Datum: a cylinder rod's shoulder, on its axis, at home; x along the 50 mm stroke, y toward the cutting block, z up.
- Shears 6.5 mm steel wire against the block and carries the blank's end onward: 11.6 kN along x, 3.5 kN pushing off the block.
- Wire centre: x = 211.25, z = -21.25. Block face: y = 4.4; gap 0.4.
- Rod: M20 x 1.5, its end at x = 28, 18 mm across inside the chamfer, pushing with up to 18.7 kN. A nut on it, 16 long, 27 high and 31.5 wide, is centred at x = 18.5 and reaches from y = -13.5 to 18. Rod and nut need 0.5 mm of float.
- Guide, x = 57 to 177: walls at y = -9.05 and (only up to x = 147) 4.05, floor at z = -30, top at z = -18.5. Under its lip, at z = -24.4, the channel widens to y = -14.5.
- The edge must be regrindable. 12 a year.

The cut lies 21 mm below the rod, so the push tips the tail up. A keel 13 mm wide runs in the guide, and its hooked foot, 5 x 5.5 mm, catches under the lip. The keel's front end is the cutting tooth, so the guided faces lead right up to the edge. The tooth is raked 3°, with the corner next to the block leading. The blade above it passes 2 mm over the wire.

The rod's end pushes on the front wall of a side pocket, at about 74 MPa. The nut in that pocket draws the cutter back against a 9.5 mm web. Pocket and rod hole leave the rod its 0.5 mm of float. Between the pocket's 4.5 mm corners the front wall is flat for 19 mm, which the 18 mm end face needs to float up and down. Corners of 5.5 mm, like the nut's own, would leave only 17 mm, and the end face would catch on them, by 0.02 mm when centred and 0.09 mm at full float. But the nut can't float toward the pocket's floor while it draws back: on the web its sharp edge, at y = -13.5, stands where the floor's 0.5 mm root begins. That edge of the nut needs a 0.5 mm chamfer. The model below doesn't show the nut or its chamfer.

O1 is milled from 200 mm of stock. Only blade and keel are hardened, to 60 HRC; the shank with its pocket stays tough. The keel's faces are open at both ends, so a grinding wheel runs straight through, and the tooth is reground from the front.

The part in build123d (millimetres):

```python
"""Cutter. Along x from the rod's shoulder; the face toward +y passes the cutting block."""

from build123d import *

ROOT_R = 0.5  # at the keel's roots and round the pocket's floor
BAR = 36  # square
SOCKET_L = 40  # the end that takes the rod
FLOAT = 0.5  # of each tool on its rod, each way, so that it puts no side load on the gland
CUTTER_L = 200
BLADE_W = 22
BLADE_ROOT_R = 1.5
RUN_OUT_L, RUN_OUT_DEPTH, RUN_OUT_R = 60, 0.5, 5  # for the wheel that grinds the blade's side
KEEL_AT = 50  # a keel under the blade runs in the guide; its faces are open at both ends, and its front end cuts
KEEL_W, KEEL_H = 13, 12
HOOK_W, HOOK_H = 5, 5.5  # the keel's foot, under the guide's lip
TOOTH_BACK = 7  # behind the blade's tip
TOOTH_RAKE = 3  # the edge next to the block leads
TIP_RELIEF = 2  # under the tip, which passes over the wire, and round the tooth's root, for the wheel
ROD_NUT_AT = 18.5  # the rod's end pushes the cutter; a nut that floats in a pocket in the shank's side draws it back
ROD_NUT_L, ROD_NUT_H = 16, 27
POCKET_R = 4.5  # leaves the front wall flat for the rod's end face and its float
ROD_THREAD = 20
ROD_THREAD_L = 28
BLADE_FACE = BLADE_W - BAR / 2
KEEL_SIDE = BLADE_FACE - KEEL_W
KEEL_SOLE = -BAR / 2 - KEEL_H
TOOTH_AT = CUTTER_L - TOOTH_BACK
POCKET_AT = ROD_NUT_AT - ROD_NUT_L / 2 - FLOAT
ROD_NUT_W = (ROD_NUT_H + BAR) / 2


def nut_pocket_outline():
    with BuildSketch(Plane.XZ.offset(-BAR / 2)) as outline, Locations((POCKET_AT, 0)):
        RectangleRounded(ROD_THREAD_L - POCKET_AT, ROD_NUT_H + 2 * FLOAT, POCKET_R, align=(Align.MIN, Align.CENTER))
    return outline.sketch


half, sunk, land = BAR / 2, BLADE_FACE - RUN_OUT_DEPTH, SOCKET_L + RUN_OUT_L
with BuildPart() as cutter:
    with BuildSketch() as outline:
        Polygon((FLOAT, -half), (CUTTER_L, -half), (CUTTER_L, sunk), (SOCKET_L, sunk), (SOCKET_L, half), (FLOAT, half), align=None)
        fillet(outline.vertices().sort_by_distance((SOCKET_L, sunk, 0))[0], BLADE_ROOT_R)
    extrude(amount=half, both=True)
    with BuildSketch(Plane.YZ.offset(KEEL_AT)):
        with Locations((sunk, KEEL_SOLE)):
            Rectangle(KEEL_W + HOOK_W - RUN_OUT_DEPTH, KEEL_H, align=(Align.MAX, Align.MIN))
        with Locations((KEEL_SIDE, -half)):
            RectangleRounded(2 * HOOK_W, KEEL_H - HOOK_H, ROOT_R, align=Align.MAX, mode=Mode.SUBTRACT)
    extrude(amount=CUTTER_L - KEEL_AT)
    with BuildSketch(Plane.XZ.offset(-sunk)), Locations((KEEL_AT, -half)):
        Rectangle(BLADE_ROOT_R, BLADE_ROOT_R, align=Align.MAX)
        Circle(BLADE_ROOT_R, align=Align.MAX, mode=Mode.SUBTRACT)
    extrude(amount=sunk - KEEL_SIDE)
    with BuildSketch(Plane.XZ.offset(-BLADE_FACE)) as side:
        Polygon((KEEL_AT, KEEL_SOLE), (CUTTER_L, KEEL_SOLE), (CUTTER_L, half), (land, half), (land, -half), (KEEL_AT, -half), align=None)
        fillet(side.vertices().sort_by_distance((land, -half, 0))[0], RUN_OUT_R)
    extrude(amount=RUN_OUT_DEPTH)
    with BuildSketch(Location((TOOTH_AT, BLADE_FACE, TIP_RELIEF - half), -TOOTH_RAKE) * Plane.XZ.location):
        Rectangle(BAR, BAR, align=(Align.MIN, Align.MAX))
    extrude(amount=BAR, both=True, mode=Mode.SUBTRACT)
    with Locations(Location((TOOTH_AT, 0, TIP_RELIEF - half), (90, 0, 0))):
        Hole(TIP_RELIEF)
    extrude(nut_pocket_outline(), amount=ROD_NUT_W + FLOAT, mode=Mode.SUBTRACT)
    fillet(cutter.edges(Select.LAST).group_by(Axis.Y)[0], ROOT_R)
    with BuildSketch(Plane.YZ):
        Circle(ROD_THREAD / 2 + FLOAT)
    extrude(amount=ROD_NUT_AT, mode=Mode.SUBTRACT)

result = cutter.part
```
